Water jets and knocks, at up to about 100 C, are all that this rear cover of a servo motor has to withstand; 3,000 covers are needed a year. It closes a housing face that is 146 mm square with 25 mm corner notches (root radius 11 mm) and has a central opening of 134 mm, tapering to 133.8 mm, using M4 x 10 screws into threads at (41, 65) mm from the centre and its quarter turns. Between them lies a 1.5 mm closed-cell foam gasket with 7.8 mm screw holes, to be squeezed to 1 mm and no further; it must also be pressed round four 11.2 mm wells at (-40, 63) and its quarter turns. Beyond its 134 mm circle the opening has a bay about 65 mm wide behind each flat, which leaves as little as 3.8 mm of face there, and a 7.4 mm round nook at (40.5, 53.5) and its quarter turns.

An even squeeze on soft foam matters more here than strength. Glass-filled PBT takes the heat and moulds this shape in one shot.

The cover is a 13 mm deep tray with a 2.8 mm wall, which stiffens the rim between screws. Eight ribs and a central ring, 1.5 mm thick and 4 mm high, support the floor. They are about half the wall's thickness, to limit sink marks outside.

A 1 mm collar round each screw hole lands on the housing and stops the gasket at 1 mm. The corners are built up round the screws and the housing's wells, so the foam is pressed there too.

A thin round lip, 133.3 mm across, enters the opening with about 0.3 mm a side and centres the cover. The screw heads sit in 8.4 mm wells on 2.4 mm seats, which leaves 6.6 mm of screw in the housing.

CAD program (CadQuery, mm):

```python
"""End cover. z = 0 is its rim, 1 mm off the housing's face, and z points away from the housing."""

import math
import cadquery as cq

BODY = 146
FLAT = 96  # between two corner channels
CHANNEL_R = 11
EDGE_R = 1.2
COVER_X = 298
END_X = 312
EAR = (40, 63)  # the bolt holes beside the channels
HOUSING_WELL_D = 11.2
COVER_SCREW_AT = (41, 65)
GASKET_FITTED = 1
COVER_L = END_X - COVER_X - GASKET_FITTED
COVER_DRAFT, COVER_EDGE_R = 1, 0.8
COVER_WALL, COVER_WELL_D, COVER_SEAT = 2.8, 8.4, 2.4
COVER_STOP_D = 7.4
LIP_D, LIP_T, LIP_L = 133.4, 1.8, 3.5
COVER_RIB_T, COVER_RIB_H = 1.5, 4
COVER_LAND = 3  # round each screw well, the cover's and the housing's
CLEARANCE = {2: 2.2, 3: 3.4, 4: 4.5, 5: 5.5}  # holes for screws


def pinwheel(x, y):
    """A point, and the same a quarter turn further each time."""
    return [(x, y), (-y, x), (-x, -y), (y, -x)]


SCREW_EARS = pinwheel(-EAR[0], EAR[1])
COVER_SCREWS = pinwheel(*COVER_SCREW_AT)


def circles(places, diameter, z=0):
    return cq.Workplane("XY", origin=(0, 0, z)).pushPoints(places).circle(diameter / 2)


def ring(points):
    """Corners as (radius, z), revolved about z."""
    return cq.Workplane("XZ").polyline(points).close().revolve(360, (0, 0, 0), (0, 1, 0))


def rounded_square(size, radius):
    return cq.Sketch().rect(size, size).vertices().fillet(radius)


def sharp_corners(face):
    def tangents(vertex):
        return [e.tangentAt(end) for e in face.Edges() for end in (0, 1) if (e.positionAt(end) - vertex.Center()).Length < 0.001]
    return [v for v in face.Vertices() if cq.Vector.cross(*tangents(v)).Length > 0.1]


def body_outline(inset=0):
    """The square with a channel in each corner."""
    sketch = (
        cq.Sketch()
        .rect(BODY - 2 * inset, BODY - 2 * inset)
        .rarray(FLAT + BODY, FLAT + BODY, 2, 2)
        .face(rounded_square(BODY + 2 * inset, CHANNEL_R + inset), mode="s")
    )
    face = sketch.reset().faces().val()
    return face.fillet2D(EDGE_R - inset, sharp_corners(face))


def cover_room_outline(inset=0):
    """Inside the cover's wall, with the corners left full, so that the gasket is pressed all round each screw well."""
    side = BODY - 2 * COVER_WALL
    sketch = (
        cq.Sketch()
        .rect(side - 2 * inset, side - 2 * inset)
        .rarray(FLAT + side, FLAT + side, 2, 2)
        .face(rounded_square(BODY + 2 * inset, CHANNEL_R + COVER_WALL + inset), mode="s")
    )
    for wells, d in ((COVER_SCREWS, COVER_WELL_D), (SCREW_EARS, HOUSING_WELL_D)):
        land = rounded_square(2 * (d + COVER_LAND + inset), d / 2 + COVER_LAND + inset)
        places = [(x + math.copysign(d / 2, x), y + math.copysign(d / 2, y)) for x, y in wells]
        sketch = sketch.push(places).face(land, mode="s")
    face = sketch.reset().faces().val()
    return face.fillet2D(1.5 - inset, sharp_corners(face))


def mouth(inset=0):
    """Cores out a corner over the housing's well."""
    low, high = EAR[1] - HOUSING_WELL_D / 2, BODY / 2 - COVER_WALL
    sketch = (
        cq.Sketch()
        .push([(-EAR[0], (low + high) / 2)])
        .rect(HOUSING_WELL_D - 2 * inset, high - low - 2 * inset)
        .reset()
        .vertices("<Y")
        .fillet(HOUSING_WELL_D / 2 - 0.5 - inset)
        .reset()
        .vertices(">Y")
        .fillet(1.5 - inset)
    )
    return sketch.reset().faces().val()


def drafted(outline, amount, angle):
    """A prism that narrows away from its outline."""
    start = outline().outerWire()
    end = outline(amount * math.tan(math.radians(angle))).outerWire()
    return cq.Workplane(obj=cq.Solid.makeLoft([start, end.moved(cq.Location((0, 0, amount)))], True))


floor = COVER_L - COVER_WALL
cover = (
    drafted(body_outline, COVER_L, COVER_DRAFT)
    .faces(">Z")
    .edges()
    .fillet(COVER_EDGE_R)
    .cut(drafted(cover_room_outline, floor, COVER_DRAFT))
)
cover = cover.edges().filter(lambda e: abs(e.Center().z - floor) < 0.01).fillet(COVER_EDGE_R)

# Centring lip, ribs, stop collars and screw wells
lip = ring([
    (LIP_D / 2 + 0.1, floor + 1),
    (LIP_D / 2 - 0.05, 0.5 - LIP_L),
    (LIP_D / 2 - 0.5, -LIP_L),
    (LIP_D / 2 - LIP_T + 0.25, -LIP_L),
    (LIP_D / 2 - LIP_T + 0.08, floor + 1),
])
rib_inner, rib_outer = 15, LIP_D / 2 - 1
ribs = (
    cq.Workplane("XY", origin=(0, 0, floor))
    .polarArray((rib_inner + rib_outer) / 2, 0, 360, 8)
    .rect(rib_outer - rib_inner, COVER_RIB_T)
    .extrude(-COVER_RIB_H, taper=COVER_DRAFT)
)
hub = ring([
    (15 - COVER_RIB_T / 2, floor),
    (15 + COVER_RIB_T / 2, floor),
    (14.9 + COVER_RIB_T / 2, floor - COVER_RIB_H),
    (15.1 - COVER_RIB_T / 2, floor - COVER_RIB_H),
])
cover = cover.union(lip).union(ribs).union(hub)

pocket = drafted(mouth, floor, COVER_DRAFT)
for angle in range(0, 360, 90):
    cover = cover.cut(pocket.rotate((0, 0, 0), (0, 0, 1), angle))

cover = (
    cover
    .union(circles(COVER_SCREWS, COVER_STOP_D).extrude(-GASKET_FITTED))
    .cut(circles(COVER_SCREWS, COVER_WELL_D, COVER_L).extrude(COVER_SEAT - COVER_L, taper=COVER_DRAFT))
    .cut(circles(COVER_SCREWS, CLEARANCE[4], COVER_SEAT).extrude(-COVER_SEAT - GASKET_FITTED, taper=COVER_DRAFT))
)

result = cover
```
